A floor-mounted balancer arm stands on an upright that is welded between a base plate, whose top is the datum, and a 190 mm flange with its underside at 1,765 mm and a recess 3 mm deep; the flange's M12 bolts lie on a 160 mm circle with their heads below. The arm bends the upright with 2,300 N m from any side, and the load drifts if it leans much. A 10 mm air tube enters through a 14 mm nylon bush at 1,140 mm and runs up inside to a fitting on the axis, whose mouth at 1,753 mm must be reached by fingers from a point 100° anticlockwise from the bush, seen from above, through an opening with a cover on two M4 screws at 1,632 and 1,748 mm; 60 a year are needed.

The moment can come from any side, and the air tube needs a way up the middle, so this is a round tube. S235 welds easily to plate and flange.

At 120 × 8 mm, 2,300 N m gives 31 MPa in the plain tube. The lean at the top is about 4 mrad, and that matters more here than strength. The tube also stays inside the ring of bolt heads.

It is sawn to 1,768 mm, so that its end sits in the flange's recess. The hand hole is 56 × 100 mm, centred at 1,690 mm, with 16 mm corner radii. It cuts the section modulus to about 43,000 mm³, and the stress beside it rises to 54 MPa. The cover's M4 threads are cut straight into the 8 mm wall, and a 14 mm hole takes the bush.

CAD program (build123d, mm):

```python
"""Column. Its hand hole looks along +x; 2300 N m give 54 MPa beside it."""

import math
from collections import namedtuple
from build123d import *

Thread = namedtuple("Thread", "d pitch core clear", defaults=[None])  # major diameter, pitch, tap drill, clearance hole
M4 = Thread(4, 0.7, 3.3, 4.5)
Ring = namedtuple("Ring", "bore od width")
COLUMN_BUSH = Ring(12, 14, 10)
X = Vector(1, 0, 0)
Z = Vector(0, 0, 1)
HANGING = (Align.CENTER, Align.CENTER, Align.MAX)


def polar(radius, degrees):
    return radius * math.cos(math.radians(degrees)), radius * math.sin(math.radians(degrees))


BASE_T = 20
COLUMN_D, COLUMN_WALL = 120, 8
FLANGE_Z = 1801
FLANGE_T = 16
COLUMN_SOCKET = 3
COLUMN_L = FLANGE_Z - FLANGE_T + COLUMN_SOCKET - BASE_T
AIR_SET_Z = 1160
HOSE_ENTRY_ANGLE = -55  # the air tube's bush, from the same zero as HAND_HOLE_ANGLE
HAND_HOLE_ANGLE, HAND_HOLE_Z, HAND_HOLE_W, HAND_HOLE_H, HAND_HOLE_R = 45, 1710, 56, 100, 16
HATCH_SCREWS = (-58, 58)
HOSE_ENTRY = (*polar(COLUMN_D / 2, HOSE_ENTRY_ANGLE - HAND_HOLE_ANGLE), AIR_SET_Z - BASE_T)
HATCH_POINTS = [(COLUMN_D / 2, 0, HAND_HOLE_Z - BASE_T + z) for z in HATCH_SCREWS]


def spot(point, way=Z):
    """A place on a face whose outward normal is way."""
    return Location(Plane(origin=point, z_dir=way))


def facing(points, way=Z):
    return Locations(*[spot(point, way) for point in points])


def drilled(d, depth):
    Cylinder(d / 2, depth, align=HANGING, mode=Mode.SUBTRACT)


def hand_hole():
    with BuildSketch(Plane.YZ) as hole:
        with Locations((0, HAND_HOLE_Z - BASE_T)):
            RectangleRounded(HAND_HOLE_W, HAND_HOLE_H, HAND_HOLE_R)
    return hole.sketch


with BuildPart() as column:
    with BuildSketch():
        Circle(COLUMN_D / 2)
        Circle(COLUMN_D / 2 - COLUMN_WALL, mode=Mode.SUBTRACT)
    extrude(amount=COLUMN_L)
    with facing([HOSE_ENTRY], (*HOSE_ENTRY[:2], 0)):
        drilled(COLUMN_BUSH.od, 2 * COLUMN_WALL)
    extrude(hand_hole(), COLUMN_D / 2, mode=Mode.SUBTRACT)
    with facing(HATCH_POINTS, X):
        drilled(M4.d, 2 * COLUMN_WALL)

result = column.part
```
